Battery leads of a small walking robot pass a laser-cut edge in its aluminium floor. This part keeps the edge from cutting them.

- Datum: the floor's underside, z up, x forward from the robot's centre. The floor is 1.52 mm thick.
- The opening has straight sides at y ±16.2 from x 58.2 forward, and ends at x 98 with 5 mm corner radii. Behind x 58.2 it widens.
- A flat cover closes against the underside, so nothing may stand below z 0.
- On top of the floor, servo corners come in to y ±17.87 at x 77.5.
- A fuse holder 27 mm wide must pass through the opening.
- The leads are 3.5 mm thick, bend over the edge at each battery change, and rub on it while the robot walks.
- 12 are needed a year.

A U-shaped lip lines the edge from x 59 round the front, and a flange on top of the floor locates it. The lip is 1 mm thick with 0.1 mm of play to the cut, which leaves 30.2 mm between its sides: 1.6 mm each side of the fuse holder. It ends flush with the underside, so the cover closes flat.

The flange is 1 mm thick and reaches 1.5 mm past the edge, to y 17.7. That is nearly all the room there is before the servo corners. The inner edges are rounded to 0.5 mm, top and bottom, where the leads bend over them.

Twelve pieces don't pay for a mould, so it is sintered in PA12, which is tough and insulates. The part slides forward above the floor, drops into the opening and is glued. Sintering can miss a size by 0.3 mm, which is more than the lip's play, its flush end and the 0.17 mm from flange to servo corners allow. So each piece is first tried in the opening, and filed until it drops in, ends flush at z 0 and keeps its flange within y ±17.8. A lip that is too long is filed at its end, and its inner edge there is rounded to 0.5 mm again for the leads. One that is too short would leave the cut edge bare, so the flange is filed on its underside, by 0.3 mm at most, until the lip comes down to z 0.

The model, in CadQuery:

```python
"""Window guard. Covers the window's cut edge wherever the pack's leads pass it; origin on the floor's underside"""

import cadquery as cq

T = 1.52
HATCH_WINDOW = [(-70, 22.5), (50, 22.5), (56, 16.2), (98, 16.2)]  # half of the opening's outline; the leads pass its narrow front part
GUARD_START, GUARD_T, GUARD_FLANGE, GUARD_PLAY = 59, 1, 1.5, 0.1


def hatch_window(z, height, larger=0):
    """The window's narrow front part from GUARD_START on, as a solid with rounded front corners."""
    front, side = HATCH_WINDOW[-1]
    return (
        cq.Workplane("XY", origin=(GUARD_START, 0, z))
        .box(front + larger - GUARD_START, 2 * (side + larger), height, centered=(False, True, False))
        .edges("|Z and >X")
        .fillet(5 + larger)
    )


inner_front = HATCH_WINDOW[-1][0] - GUARD_PLAY - GUARD_T

guard = (
    hatch_window(0, T, -GUARD_PLAY)  # lip and flange
    .union(hatch_window(T, GUARD_T, GUARD_FLANGE))
    .cut(hatch_window(0, T + GUARD_T, -GUARD_PLAY - GUARD_T))
    # the opening's front edges, top and bottom; the fillet runs on along the tangent sides
    .edges(cq.selectors.BoxSelector((inner_front - 0.1, -1, -1), (inner_front + 0.1, 1, T + GUARD_T + 1)))
    .fillet(GUARD_T / 2)
)

result = guard
```
